This is the back half of an indoor robot's tower cover. It hides the electronics, carries two buttons and lets service and cooling air through.

Heights are from the floor, depths from the tower's mid-plane. The front half begins 0.5 mm ahead of it.
- Cover below: top edge at 584.5 mm; outline 436 mm wide, 210 mm deep, 120 mm corner radii, back crowned to 520 mm radius.
- Cap above: lower edge at 1,450 mm, its inside 27 mm outside that outline.
- Frame: M4 threads in both sides, 14 mm deep, at 615, 1,070 and 1,350 mm.
- Side covers: 160 mm wide, held by M4 standoffs that screw into the frame through this piece at 615 and 1,350 mm.
- Stop button at 1,335 mm and reset button at 1,270 mm on the centreline, both with 22 mm barrels.
- Service door: 238 × 388 mm, middle at 815 mm.
- A 60 mm fan blows warm air into the space above 1,035 mm, which needs at least 25 cm² of outlet.
- Fifty a year, in gloss white.

A piece 485 mm wide at its rim and 866 mm high, at fifty a year, suits thermoforming: one tool and ABS sheet, painted. The draw about doubles the sheet's area, so 6 mm sheet leaves a wall of about 3 mm. The sheet leaves the tool toward the back, so the sides lean in by 1.2°.

It starts 0.5 mm from the mid-plane, which leaves an even 1 mm seam with the front half, and a 1 mm seam with the cover below.

At the top the wall flares outward on a 50 mm radius and ends at 1,452 mm, 24.5 mm outside the outline. That stiffens the open rim and brings it within about 2.4 mm of the cap's inside, or 4 mm where the sides have leaned in, so the cap hides the edge.

The door opening is routed to 240 × 390 mm with 20 mm corners, 1 mm larger than the door all round. Six slots of 140 × 7 mm at 1,150 mm give 58 cm² of outlet. The buttons get 22.5 mm holes. Six 4.5 mm holes take the side screws and standoffs, drilled in a jig so that they meet the frame.

CAD program (CadQuery, mm):

```python
"""Rear shell, drawn with its back toward -Y; in the robot it is turned half round about Z."""

import math
import cadquery as cq

WALL = 3
SEAM = 1
CLEAR = {3: 3.4, 4: 4.5, 5: 5.5, 6: 6.6, 8: 9}
BASE_W = 560
BASE_L = 600
BUTTON_HOLE = 22.5
SEAM_Z, FLARE_Z, FLARE_R, RIM_Z = 585, 1409, 50, 1452
TOWER_W, TOWER_R, TOWER_CROWN, TOWER_DRAFT = 436, 120, 520, 1.2
TOWER_D = 420
TOWER_FOOT = 570
TOOL_RUN = 15
DOOR_W = 240
DOOR_H = 390
DOOR_Z = 815
DOOR_R = 20
VENT = (140, 7)
VENT_PITCH = 16
VENT_ROWS = 6
OUTLET_Z = 1150
STOP_Z, RESET_Z = 1335, 1270
SHELL_SCREW_Y, SHELL_SCREW_Z = 14, (615, 1070, 1350)


def tan(degrees):
    return math.tan(math.radians(degrees))


def block(x, y, z):
    """A box between three pairs of coordinates."""
    return (
        cq.Workplane("XY")
        .box(x[1] - x[0], y[1] - y[0], z[1] - z[0], centered=False)
        .translate((x[0], y[0], z[0]))
    )


def tower_body(inset):
    """Half the tower, flared under the cap."""
    side, front, crown = TOWER_W / 2 - inset, TOWER_D / 2 - inset, TOWER_CROWN - inset
    back = TOOL_RUN + 1
    brim = FLARE_Z + FLARE_R + inset
    plan = [
        (way * (side + y * tan(TOWER_DRAFT)), y)
        for way, y in ((-1, -front - 1), (1, -front - 1), (1, back), (-1, back))
    ]
    foot = cq.Workplane("XY", origin=(0, 0, TOWER_FOOT))
    crowned = foot.center(0, crown - front).circle(crown).extrude(brim - TOWER_FOOT)
    return (
        foot.polyline(plan).close().extrude(brim - TOWER_FOOT)
        .intersect(crowned)
        .edges("|Z").edges("<Y").fillet(TOWER_R - inset)
        .union(block((-BASE_W, BASE_W), (-BASE_L, back), (brim, brim + 10)))
        .edges(cq.selectors.BoxSelector(
            (-TOWER_W / 2 - 1, -TOWER_D, brim - 0.1), (TOWER_W / 2 + 1, 0, brim + 0.1)
        ))
        .fillet(FLARE_R + inset)
    )


shell = (
    tower_body(0)
    .intersect(block((-BASE_W, BASE_W), (-BASE_L, -SEAM / 2), (SEAM_Z + SEAM / 2, RIM_Z)))
    .cut(tower_body(WALL))
)

shell_holes = (
    cq.Workplane("YZ")
    .pushPoints([(-SHELL_SCREW_Y, z) for z in SHELL_SCREW_Z])
    .circle(CLEAR[4] / 2)
    .extrude(TOWER_W / 2 + WALL, both=True)
)

door_opening = (
    cq.Workplane("XZ", origin=(0, 0, DOOR_Z))
    .rect(DOOR_W, DOOR_H)
    .extrude(TOWER_D)
    .edges("|Y").fillet(DOOR_R)
)

vents = (
    cq.Workplane("XZ", origin=(0, 0, OUTLET_Z))
    .rarray(1, VENT_PITCH, 1, VENT_ROWS)
    .slot2D(*VENT)
    .extrude(TOWER_D)
)

button_holes = (
    cq.Workplane("XZ")
    .pushPoints([(0, STOP_Z), (0, RESET_Z)])
    .circle(BUTTON_HOLE / 2)
    .extrude(TOWER_D)
)

result = shell.cut(shell_holes).cut(door_opening).cut(vents).cut(button_holes)
```
